- Carries the geared motor of a belt winder inside a sheet-steel case.
- Datum: the case floor's inner face. The motor's axis is horizontal, 49 mm above it.
- Motor: 60 mm in diameter, 108 mm long, 1.15 kg. Its face has a 32 mm pilot and four M5 threads at ±17 × ±17 mm. The shaft carries a belt drum, whose far end has its own bearing.
- The floor is 3 mm thick. Its 5.5 mm holes lie 18 and 35 mm from this part's drum-side face, toward the motor, and 24 mm to each side of the axis. Screws come from below.
- Room: 102 mm high, 47 mm to each side of the axis.
- Load: 7 N m of torque; 337 N of belt pull, 55 mm from the motor's face.
- 300 a year, for a left and a right winder.

An upright face and a foot are all that is needed, so I bend an angle from 5 mm S235, 70 mm wide and 84 mm high. The foot is 44 mm long and lies under the motor, where the room is free anyway.

A 32.3 mm bore centres the motor's pilot, and four 5.5 mm holes take its screws. The foot has four tapped M5 holes, so nobody has to hold nuts inside the case. An M5 × 8 screw passes the 3 mm floor and fills the 5 mm thread.

Suppose the drum's outer bearing gave no help. The belt would bend the upright with 337 × 55 = 18.5 N m, and beside the bore, where 37.7 mm of width is left, that gives 118 MPa. S235 carries it.

The part is symmetrical about the motor's axis, so turned round it serves the other side. It is powder-coated with its threads masked.

CAD program (OpenSCAD, mm):

```openscad
// Gear mount.

$fn = 96;

SIDES = [1, -1];

function corners(a, b) = [for (s = SIDES, t = SIDES) [s * a, t * b]];

CLEAR = 5.5;  // M5 clearance
THREAD = 5;  // M5 thread
CASE_T = 3;
DRUM_Z = 52;
GEAR_PILOT = 32;
GEAR_HOLES = corners(17, 17);
MOUNT_T = 5;
MOUNT_W = 70;
MOUNT_H = 84;
MOUNT_FOOT = 44;
MOUNT_SCREWS = [for (u = [18, 35], v = [24, -24]) [u, v]];
GEAR_Z = DRUM_Z - CASE_T;
eps = 0.01;

function arc(c, r, from, to, n = 24) =
    [for (i = [0:n]) let (a = from + (to - from) * i / n) c + r * [cos(a), sin(a)]];

// The section of an angle of sheet, bent to the inner radius r.
module strip(h, foot, t, r) {
    c = [t + r, t + r];
    polygon(concat(
        [[0, h]],
        arc(c, r + t, 180, 270),
        [[foot, 0], [foot, t]],
        arc(c, r, 270, 180),
        [[t, h]]
    ));
}

// A through hole in the upright, along x.
module clear(y, z, d) {
    translate([-eps, y, z])
        rotate([0, 90, 0])
            cylinder(d = d, h = MOUNT_T + 2 * eps);
}

difference() {
    rotate([90, 0, 0])
        linear_extrude(MOUNT_W, center = true)
            strip(MOUNT_H, MOUNT_FOOT, MOUNT_T, MOUNT_T);

    clear(0, GEAR_Z, GEAR_PILOT + 0.3);
    for (p = GEAR_HOLES)
        clear(p[0], GEAR_Z + p[1], CLEAR);

    for (p = MOUNT_SCREWS)
        translate([p[0], p[1], -eps])
            cylinder(d = THREAD, h = MOUNT_T + 2 * eps);
}
```
